Design the strip that bridges the top front of a rover's hull and carries the front bearing of its swinging turret.

- Datum: floor panel's front edge, y to the rear. The strip's top is flush with the hull rim.
- Side walls: 6 mm thick, 208 mm apart inside; they may be cut into.
- Nose panel: leans back 22°; its rear face meets the rim at y = 38.4.
- Bearing block: stands on top from y = 37 to 49, with two 1.8 mm pilot holes in its underside at y = 43, 28 mm apart.
- Behind it, a 12 mm beam swings ±20° with its front face at y = 61.3 and dips below the rim. A pushrod in front of that beam reaches forward to y = 55.1.
- Load: about 36 N down on the block.
- Indoors, one a year.

The pushrod sets the rear edge: it comes forward to y = 55.1, so the strip ends at 54 and leaves 1.1 mm. The front edge is bevelled 22° to lie flat against the nose panel. That makes the strip 15.6 mm deep on top and 18 mm underneath.

It is ripped from 6 mm plywood, 214 mm long, so each end enters a side wall by 3 mm and rests on a ledge as well as on glue. Two 2.7 mm holes at the block's pilots are countersunk from below for wood screws, which pull the block down while its glue sets.

The weakest section is at a screw hole, where about 12.9 mm of width remains. If the strip stood alone, 18 N × 90 mm over 77 mm³ would give 21 MPa. The glue joint to the upright nose panel takes much of that, so a thicker strip isn't needed.

The part in build123d (millimetres):

```python
"""Deck: the strip under the bearing block. y runs from the floor panel's front edge; z = 0 is the strip's underside."""

import math
from build123d import *

PLY = 6  # hull panels
WOOD_CLEAR = 2.7
WOOD_SINK = 5.1
WHEEL_D = 72
AXLE_Z = WHEEL_D / 2
BRACKET_DROP = 12
HULL_W = 220
RIM_Z = 133
NOSE_LEAN = 22
FLOOR_Z = AXLE_Z + BRACKET_DROP
FLOOR_TOP = FLOOR_Z + PLY
REBATE = 3
PANEL_W = HULL_W - 2 * (PLY - REBATE)  # floor, deck and rear wall reach into the side walls
DECK_Y = 54  # rear edge of the deck
LEAN_TAN, LEAN_COS = math.tan(math.radians(NOSE_LEAN)), math.cos(math.radians(NOSE_LEAN))
BLOCK_Y = 37
BLOCK_T = 12
ROLL_SCREW_PITCH = 28  # between the bearing block's two screws
SIDES = (1, -1)


def frame(at, z=(0, 0, 1), x=None):
    return Plane(at, x_dir=x, z_dir=z).location


DECK_FRONT = PLY / LEAN_COS + (RIM_Z - FLOOR_TOP) * LEAN_TAN
DECK_SECTION = [(DECK_FRONT - PLY * LEAN_TAN, 0), (DECK_Y, 0), (DECK_Y, PLY), (DECK_FRONT, PLY)]
BLOCK_SCREWS = [(s * ROLL_SCREW_PITCH / 2, BLOCK_Y + BLOCK_T / 2) for s in SIDES]

with BuildPart() as deck:
    with BuildSketch(Plane.YZ):
        Polygon(*DECK_SECTION, align=None)
    extrude(amount=PANEL_W / 2, both=True)
    with Locations(*[frame((x, y, 0), (0, 0, -1)) for x, y in BLOCK_SCREWS]):
        CounterSinkHole(WOOD_CLEAR / 2, WOOD_SINK / 2, counter_sink_angle=90)

result = deck.part
```
